Air passes through this cover at both ends of a chiller's lower housing. Heights are from the bench, x from the middle.

- Sheet-steel upright behind it, with rubber grommets of 7 mm bore at x ±80, heights 31 and 250. The rubber ends 3.5 mm behind the upright's front face.
- Side-panel flanges lie on the upright, 1 mm thick; the panels' outer faces are at x ±109.5.
- In front, a drain valve and its spout stand up to 16.5 mm out of the upright, around height 240, from x -14 to 47.
- In front, a wall above the upright stands 10.5 mm further back. At the rear, a plate 2.5 mm further back ends at height 284, with free room under its edge. The gap over the cover's top should be closed at both ends.
- Room: from the bench up to 305, where the upper housing begins.
- Air: a fan of 240 m³/h in free air, in front through a window 131 x 172 mm centred at height 135, at the rear through 16 upright slots 8 mm wide, from height 45 to 157.
- Users pull it off by hand every month.
- No 12 mm finger may pass; drips run outwards.
- Flame-retardant; 5 to 30 °C in front, up to about 50 °C in the exhaust air. 5,000 a year.

Monthly removal by hand rules out screws, so four hollow pegs of 7 mm push into the rubber. Each has a bead of 7.2 mm that sits just behind the grommet. A notch at the foot, 118 mm wide at its top, and room for the fingers behind the face give the pull.

Without a roof, that room would let a 12 mm finger pass: its gap, 110 mm wide and 21 mm deep, would lead up inside the cover, in front as far as the window. So a thin wall closes it over the top, at height 28.6, and down both ends to the notch's wall. It runs from the face to the back rim, 1 mm short of the upright, and leaves the fingers 8 mm to hook behind the face. It is 1.7 mm thick at the face, where 2.5 mm would leave a sink mark, and 1.3 mm at the rim, with half a degree of draft.

Both ends of the housing take the same shape, so one mould makes all 5,000. PC-ABS V0 is flame-retardant and tough enough for the pegs. The other walls are 2.5 mm with 1° of draft, and the cover is 23.5 mm deep.

Thirteen slots run the full width at a pitch of 13.7 mm. Each is 8.4 mm high at the face, too low for a 12 mm finger. Its floor rises 4.5 mm over 10 mm of depth, so drips run back out. Two ribs tie the louvres together. A tongue on the top edge closes the gap: in front it reaches back to 0.5 mm from the recessed wall, and at the rear it passes 1 mm under the plate.

The model, in CadQuery:

```python
"""Grille. x from the middle, y up from the bench, z from the back rim out to the face."""

import cadquery as cq

WIDTH = 220
SKIRT = 5
SHOULDER = 283
CORNER, WALL, DRAFT = 6, 2.5, 1  # mouldings
ROOT_R = WALL / 2
SHUT_OFF = 3
GRILLE_T, GRILLE_NOTCH = 23.5, (72, 59, 15)  # notch: half widths below and above, height
SLOTS, SLOT_TOP, SLOT_PITCH, SLOT_H, SLOT_THROAT, SLOT_DEEP = 13, 223.5, 13.7, 8.4, 3.9, 10
WAIST_X, WAIST_Y = 95, 35
HAND = 110
GRILLE_ROOF = 28
ROOM_WALL = 1.5  # round the finger room, at half depth: the face would sink over a thicker one
PEGS = [(x, z) for x in (-80, 80) for z in (31, 250)]
PEG_D = 7
PEG_BEAD = 7.2
COND_Z = 135


def revolved(*profile):
    """Round piece from (diameter, z) corners."""
    points = [(d / 2, z) for d, z in profile]
    return cq.Workplane("XZ").polyline(points).close().revolve(360, (0, 0, 0), (0, 1, 0))


def grille_outline():
    (wide, narrow, high), x = GRILLE_NOTCH, WIDTH / 2
    half = [(narrow, SKIRT + high), (wide, SKIRT), (x, SKIRT), (x, SHOULDER)]
    outline = cq.Wire.makePolygon(
        [cq.Vector(u, v, 0) for u, v in half + [(-u, v) for u, v in half[::-1]]], close=True
    )
    corners = [v for v in outline.Vertices() if abs(v.X) < x - 0.01 or v.Y > SKIRT + 0.01]
    return cq.Workplane("XY").add(outline.fillet2D(CORNER, corners)).toPending()


def slot_bar(points, width):
    return cq.Workplane("YZ", origin=(-width / 2, 0, 0)).polyline(points).close().extrude(width)


def slot_row(bar):
    return (
        cq.Workplane("XY")
        .pushPoints([(0, SLOT_TOP - k * SLOT_PITCH) for k in range(SLOTS)])
        .eachpoint(lambda loc: bar.val().moved(loc))
    )


def grille_slots():
    back = GRILLE_T - SLOT_DEEP
    points = [(0, GRILLE_T), (-SLOT_H, GRILLE_T), (-SLOT_THROAT, back), (-0.5, back)]
    return slot_row(slot_bar(points, 2 * WIDTH))


def grille_louvres():
    """The sloping floor of each slot, with a round root behind the face."""
    back, inner, foot = GRILLE_T - SLOT_DEEP, GRILLE_T - WALL, -SLOT_H - WALL - 1
    root = (-SLOT_H - WALL + WALL * (SLOT_H - SLOT_THROAT) / SLOT_DEEP, inner)
    points = [
        (-SLOT_H, GRILLE_T),
        (foot, GRILLE_T),
        (foot, inner),
        root,
        (-SLOT_THROAT - WALL, back),
        (-SLOT_THROAT, back),
    ]
    louvre = (
        slot_bar(points, WIDTH - 4)
        .edges(cq.selectors.NearestToPointSelector((0, root[0], root[1])))
        .fillet(ROOT_R)
    )
    return slot_row(louvre)


def finger_room(roof, depth):
    """Room for a hand to hook behind a moulding's face, up to this level"""
    radius, grow = 3, 0.6
    patch = cq.Sketch().rect(HAND + 2 * grow, 20 + 2 * grow).vertices().fillet(radius + grow)
    return (
        cq.Workplane("XY", origin=(0, roof - 10, 0))
        .placeSketch(patch)
        .extrude(depth - WALL, taper=SHUT_OFF)
        .faces(">Z")
        .edges()
        .fillet(ROOT_R)
    )


inner = GRILLE_T - WALL
grille = grille_outline().extrude(GRILLE_T, taper=DRAFT).faces(">Z").edges().fillet(1.5)
cavity = (
    grille_outline()
    .offset2D(-WALL)
    .extrude(inner, taper=DRAFT)
    .faces(">Z")
    .edges()
    .fillet(ROOT_R)
)
grille = grille.cut(cavity).union(grille_louvres())

# ribs behind the louvres
ribs = (
    cq.Workplane("XY", origin=(0, 0, inner))
    .pushPoints([(-35, COND_Z + 3), (35, COND_Z + 3)])
    .rect(1.7, SLOTS * SLOT_PITCH + 8)
    .extrude(-SLOT_DEEP - 1, taper=DRAFT)
)
grille = grille.union(ribs).cut(grille_slots()).cut(finger_room(GRILLE_ROOF, GRILLE_T))

# thin walls that keep fingers in their room: over its top, and down both ends to the notch's wall
foot, top, end = SKIRT + GRILLE_NOTCH[2] + WALL / 2, GRILLE_ROOF + 0.6, HAND / 2 + 1
room = cq.Workplane("XY", origin=(0, top - 10, -1)).rect(2 * end, 20).extrude(GRILLE_T, taper=DRAFT / 2)
room_walls = (
    cq.Workplane("XY", origin=(0, (foot + top + ROOM_WALL) / 2, inner))
    .rect(2 * (end + ROOM_WALL), top + ROOM_WALL - foot)
    .extrude(-inner, taper=DRAFT / 2)
    .cut(room)
)
grille = grille.union(room_walls)

# tongue that reaches back to the recessed wall
tongue = (
    cq.Workplane("XY", origin=(0, SHOULDER - WALL / 2, 0))
    .rect(2 * (WAIST_X - 2), WALL)
    .extrude(GRILLE_T - WAIST_Y + 0.5, taper=DRAFT)
)
grille = grille.union(tongue)

# hollow pegs, whose beads catch behind the grommets
peg = revolved((PEG_D + 0.5, inner), (PEG_D, -4.5), (PEG_BEAD, -5.5), (PEG_D - 1, -9), (4, -9), (3.4, inner))
for x, z in PEGS:
    grille = grille.union(peg.translate((x, z, 0)))
grille = (
    grille.edges("%CIRCLE")
    .filter(lambda e: abs(e.Center().z - inner) < 0.01 and abs(e.radius() - (PEG_D + 0.5) / 2) < 0.01)
    .fillet(ROOT_R)
)

result = grille
```
